This blade folds into a tool handle. It opens food cans by levering against the rim, and its end turns light slotted screws. We need 100,000 a year.

Datum: pivot centre, x to the working end, y to the spine when open.
- Pivot: a 6.96 mm barrel, between dividers 1.9 mm apart.
- Lock, open: a 2.5 mm tooth from the spine side, flanks leaning 5 degrees, inner corner at (4.5, 8.8). It needs 1.6 mm of engagement and a shoulder to stop on.
- Spring: underside at y = 5.8, tip at x = 1.6, 40 N, may lift 1.5 mm. It must hold the blade both open and shut.
- Folded: the blade rests on a 4 mm pin at (10.5, -2.6). The spring then fills the space below y = -5.8, and the room ends at x = 69.
- A fingernail lifts the blade near x = 50, where the handle's edge dips to y = 5.5.

Levering puts 5 N·m on the pivot. Food acids and damp are normal.

Everything here can be cut from one flat sheet, so the blade is blanked from 1.8 mm 420 stainless, hardened to 50 HRC and ground on its cutter and driver tip.

A rim hook near x = 45 catches under the can's seam. Beyond a rounded throat, the cutter runs from a point at (52, -3.2), ground at 35 degrees from one face. The point leads, so it meets the lid first. The weakest section, above the throat, is 6.4 mm deep; with 5 N·m on it, stress is 5,000 × 6 / (1.8 × 6.4²) = 410 MPa.

The end is a 4 mm driver, ground down to 0.8 mm to enter a screw slot. That thin tip limits it to light screws.

An undercut tab at x = 45.5 to 53 rises to y = 14.6, well clear of the handle's edge. The tang carries the lock's notch and shoulder, a 7.3 mm round, and a corner and cam for the spring.

The part in FreeCAD (millimetres):

```python
"""Can opener."""

import math
import FreeCAD as App
import Part
from FreeCAD import Vector


def turn(point, angle, origin=(0, 0)):
    """Where a point lies when it is turned by the angle and laid off from the origin."""
    c, s = math.cos(math.radians(angle)), math.sin(math.radians(angle))
    return origin[0] + point[0] * c - point[1] * s, origin[1] + point[0] * s + point[1] * c


PIVOT = (157, 0)
STRIP_T = 1.8
WIRE_Y = 5.8
WIRE_TIP = PIVOT[0] + 1.6
PIN_D = 4
STOP_PIN = (146.5, 2.6)
TOOTH_AT, TOOTH_W, TOOTH_H, HOOK = (4.5, 8.8), 2.5, 1.6, 5  # from the pivot; the flanks lean, so that load draws the tooth in
BORE = 7
TANG_R, TANG_FLAT, CAM_R, CAM_END, LOCK_PLAY = 7.3, 5.6, 3.5, 224, 0.12
KICK, LUG_X, SHOULDER = PIN_D / 2 - STOP_PIN[1], WIRE_TIP - PIVOT[0] + 0.5, 3.2
NOTCH = [turn(p, -HOOK, TOOTH_AT) for p in ((TOOTH_W, SHOULDER), (TOOTH_W, -0.3), (-LOCK_PLAY, -0.4), (-LOCK_PLAY, TOOTH_H))]
TANG = [*NOTCH, (LUG_X, NOTCH[-1][1]), (LUG_X, TANG_FLAT - 0.3), (0.6, TANG_FLAT), (-math.sqrt(TANG_R**2 - WIRE_Y**2), WIRE_Y),
        (*turn((TANG_R, 0), CAM_END), -TANG_R), (-0.85, -TANG_FLAT, -CAM_R), (4.5, -TANG_FLAT), (7.8, KICK), (13, KICK)]
CORNER = 0.3
RIM_HOOK, OPENER_EDGE, DRIVER_TIP = (45.5, -1.8), [(52, -3.2), (58, 6.3)], [(64, 6.3), (64, 10.3)]  # the point leads
OPENER = [(19, 2.5), (35, 2.5), (39.5, -4.8), (44, -4.8), RIM_HOOK, (42.8, -1.8), (49.3, 2.4, 3.9), *OPENER_EDGE, *DRIVER_TIP,
          (57, 10.6), (53, 14.2), (45.5, 14.6), (45.5, 12.4), (49, 12.4), (49, 10.2), (30, 10.2)]  # the tab is undercut for a nail
OPENER_BEVELS = [(OPENER_EDGE, 0, 35), (DRIVER_TIP, 0.8, 10)]
SMOOTH = [TANG[6], TANG[8], OPENER[-1]]  # the outline hardly bends here, so these stay unrounded


def outline(points):
    """The closed outline through the points; a third number is the radius of the arc that leads to the point."""
    edges = []
    start = Vector(points[0][0], points[0][1], 0)
    for x, y, *radius in points[1:] + points[:1]:
        end = Vector(x, y, 0)
        if radius:
            r = radius[0]
            chord = end - start
            sagitta = abs(r) - math.sqrt(r**2 - (chord.Length / 2)**2)
            left = Vector(-chord.y, chord.x, 0).normalize()
            middle = (start + end) * 0.5 + left * math.copysign(sagitta, r)
            edges.append(Part.Arc(start, middle, end).toShape())
        else:
            edges.append(Part.LineSegment(start, end).toShape())
        start = end
    return Part.Wire(edges)


def is_corner(edge):
    center = edge.CenterOfMass
    return all(math.hypot(center.x - p[0], center.y - p[1]) > 0.01 for p in SMOOTH)


def bevel(edge, z, angle, rise):
    """What the wheel takes off left of an edge: all above a slope from z."""
    (x0, y0), (x1, y1) = edge
    dx, dy = x1 - x0, y1 - y0
    run = rise / math.tan(math.radians(angle))
    left = Vector(-dy, dx, 0).normalize()
    profile = [(-0.5, z), (0, z), (run, z + rise), (-0.5, z + rise), (-0.5, z)]
    wire = Part.makePolygon([Vector(x0, y0, h) + left * u for u, h in profile])
    return Part.Face(wire).extrude(Vector(dx, dy, 0))


blade = Part.Face(outline(TANG + OPENER)).extrude(Vector(0, 0, STRIP_T))
upright = [e for e in blade.Edges if e.BoundBox.ZLength > STRIP_T / 2]
blade = blade.makeFillet(CORNER, [e for e in upright if is_corner(e)])
blade = blade.cut(Part.makeCylinder(BORE / 2, STRIP_T))

for edge, z, angle in OPENER_BEVELS:
    blade = blade.cut(bevel(edge, z, angle, STRIP_T - z + 0.1))

result = blade
Part.show(result)
```
